- Holds a 1.6 thick circuit board off a 3 thick plate, on an M3 × 12 screw with a lock nut 4 high.
- Solder tails stand 1.4 out of the board on the plate's side. In one place a 1 thick strap runs under them. In another a pin header 2.5 high lies between board and plate.
- Distances from the screw's axis: nearest board edge 4; nearest component on the spacer's side 5.5.
- A hand may press 50 N on the board, in the worst case all over one screw.
- Indoor use, 1,000 a year.

The height has two limits. Tails and strap need 1.4 + 1 = 2.4 mm, and the pin header needs 2.5 mm. The screw allows 12 − 1.6 − 3 − 4 = 3.4 mm if it is still to fill the lock nut. A ring cut from 3 mm sheet lies between them, so I laser-cut it from MDF, which can come from offcuts of other work.

The outside is 8 mm: it reaches the board's edge without standing out and stays 1.5 mm from the nearest component. The 3.4 mm hole drops over the screw. The ring's face is 41 mm², so 50 N presses it at only 1.2 MPa.

The model, in build123d:

```python
"""Board spacer."""

from build123d import *

SHEET = 3
M3_HOLE = 3.4
SPACER_D = 8

with BuildPart() as spacer:
    with BuildSketch():
        Circle(SPACER_D / 2)
        Circle(M3_HOLE / 2, mode=Mode.SUBTRACT)
    extrude(amount=SHEET)

result = spacer.part
```
